Please design the clear window over a controller's display. It is wiped, hosed and now and then pushed with a thumb, say 10 N.

It drops from the front into a seat 122.6 x 55.0 mm with R2.6 corners, and is held by an adhesive frame 0.2 mm thick on the seat's floor. From that floor to the foot of the surrounding bevel is 2.2 mm, and the window should not stand above that. Taking the seat's centre as datum, the unsupported opening is 79 x 43.5 mm at (16.1, 0). Two lamps shine through at (−42.5, ±12.5). The display glass lies 3.4 mm behind the window and must not be touched.

We fit 5,000 a year, in air up to 55 °C.

Acrylic is clear and comes as sheet with a hard coat, which wiping calls for. A flat plate with rounded corners needs no tool: it is laser-cut with its protective films on.

Two millimetres fills the seat to the foot of the bevel. A 10 N thumb in the middle of the opening bends it by about 0.177 x 10 x 43.5² / (3,000 x 2³) = 0.14 mm, far from the glass 3.4 mm behind.

The outline is 122 x 54.4 mm with R2.3 corners, 0.3 mm clear of the seat all round. Acrylic grows about 0.07 mm per metre and kelvin, so 40 K adds 0.34 mm over the length. The 0.6 mm of total play takes that even if the seat stays cold. The plate has no holes, so water can pass only at its bonded edge.

The part in build123d (millimetres):

```python
"""Window."""

from build123d import *

WINDOW_W = 122
WINDOW_H = 54.4
WINDOW_R = 2.3
WINDOW_T = 2


def window_outline(grow=0):
    RectangleRounded(WINDOW_W + 2 * grow, WINDOW_H + 2 * grow, WINDOW_R + grow)


with BuildPart() as window:
    with BuildSketch():
        window_outline()
    extrude(amount=WINDOW_T)

result = window.part
```
